- Closes one side of a powered arm's outer link, over its cables; 150 a year.
- Datum: the elbow axis for x, the arm's middle plane for y, the link's centre line for z. The elbow axis is at z = −32.
- It is fixed to a plate whose edges are at z ±45, with M4 threads every 65 from x 110 to 890, y 59.
- Inside, cable loops reach out to y 103.
- At the elbow a guard of 80 radius turns beside it.
- At x = 940 a plastic end piece slips 26 into it, held by small screws at x 921 and 932, y 74, above and below.
- When the arm shuts, a 12 mm fibre sleeve at y 85 bulges out through the top, anywhere up to x 108.
- In view, and open to knocks in a workshop.

The section is the same over nearly 900 mm, which suits an extrusion in 6063. It is sawn to 895 mm, and only the elbow end needs milling.

The profile is a channel with 2 mm walls, 94 high, reaching to y 112, so 7 mm remain outside the cable loops. Chamfers of 26 mm take off the corners where hands and heads meet the arm, and stiffen the thin wall. Its two flanges lie on the plate's edges, and the M4 screws go straight down through them.

At the elbow the end is scalloped to a radius of 84 about the axis, 4 mm clear of the guard.

The fibre gets a notch in the top only, 14 mm wide and ending at x 115. That is 1 mm on each side of the sleeve. Its closed end is round, as the cutter leaves it. At its open end, a notch that simply ran out at x 45 would leave a point of the wall between notch and scallop, only 3 mm wide, which can cut a hand or chafe the sleeve. So the wall is cut back there to x 55, where it is 13 mm wide, and both corners of the notch's mouth are rounded to 3 mm. All sawn and milled edges are broken by 0.5 mm; the model draws them sharp.

The model, in CadQuery:

```python
"""Near upper cover. The crest of the fibre's bend rises into its notch when the elbow is shut.

It is drawn on the side of negative y; the brief's y are distances from the arm's middle plane.
Sawn and milled edges are broken by 0.5, and drawn sharp.
"""

from math import sqrt
import cadquery as cq

CLEAR = {3: 3.4, 4: 4.5, 5: 5.5, 6: 6.6, 8: 9, 10: 11, 12: 13.5}
UPPER_L = 940
UPPER_RISE = 32
PLATE_Y = 54
PLATE_T = 10
PLATE_HALF = 45
SCALLOP_R = 84
ROW_Y = PLATE_Y + PLATE_T / 2
SIDE_Y = 112
SIDE_WALL = 2
SIDE_CHAMFER = 26
SIDE_START = 45
LINK_HALF = PLATE_HALF + SIDE_WALL
UPPER_ROW = range(110, 891, 65)
TONGUE_HOLES = (-8, -19)
TONGUE_Y = 74
LIMITER_D = 12
FIBRE_Y = 85
FOLD_PLAY = 1
FOLD_NOTCH_X = 115
MOUTH_X, MOUTH_R = 55, 3  # end of the wall between notch and scallop, and radius of the mouth's corners


def side_bar(inset=0):
    """A solid bar of a side cover's section, inset from its outer face."""
    y, z, c = SIDE_Y - inset, LINK_HALF - inset, SIDE_CHAMFER - inset * (2 - sqrt(2))
    return (
        cq.Workplane("YZ", origin=(SIDE_START, 0, 0))
        .polyline([(-PLATE_Y, -z), (c - y, -z), (-y, c - z), (-y, z - c), (c - y, z), (-PLATE_Y, z)])
        .close()
        .extrude(UPPER_L - SIDE_START)
        .edges("|X and (not >Y)")
        .fillet(7 - inset)
    )


# An extrusion about the link's centre line, cut to pass round the joint
scallop = cq.Workplane("XZ").center(0, -UPPER_RISE).circle(SCALLOP_R).extrude(SIDE_Y + 1)
row_holes = (
    cq.Workplane("XY")
    .pushPoints([(x, -ROW_Y) for x in UPPER_ROW])
    .circle(CLEAR[4] / 2)
    .extrude(LINK_HALF, both=True)
)
tongue_holes = (
    cq.Workplane("XY")
    .pushPoints([(UPPER_L + x, -TONGUE_Y) for x in TONGUE_HOLES])
    .circle(CLEAR[3] / 2)
    .extrude(LINK_HALF, both=True)
)
cover = side_bar().cut(side_bar(SIDE_WALL)).cut(scallop).cut(row_holes).cut(tongue_holes)

FOLD_NOTCH_W = LIMITER_D + 2 * FOLD_PLAY
OUTER, INNER = -FIBRE_Y - FOLD_NOTCH_W / 2, -FIBRE_Y + FOLD_NOTCH_W / 2  # y of its sides
notch = (
    cq.Workplane("XY")
    .moveTo(0, -SIDE_Y)
    .lineTo(MOUTH_X, -SIDE_Y)
    .lineTo(MOUTH_X, OUTER - MOUTH_R)
    .tangentArcPoint((MOUTH_X + MOUTH_R, OUTER), relative=False)
    .lineTo(FOLD_NOTCH_X - FOLD_NOTCH_W / 2, OUTER)
    .tangentArcPoint((FOLD_NOTCH_X - FOLD_NOTCH_W / 2, INNER), relative=False)
    .lineTo(SIDE_START + MOUTH_R, INNER)
    .tangentArcPoint((SIDE_START, INNER + MOUTH_R), relative=False)
    .lineTo(SIDE_START, -PLATE_Y)
    .lineTo(0, -PLATE_Y)
    .close()
    .extrude(LINK_HALF)
)

result = cover.cut(notch)  # its mouth leaves no sharp point beside the scallop
```
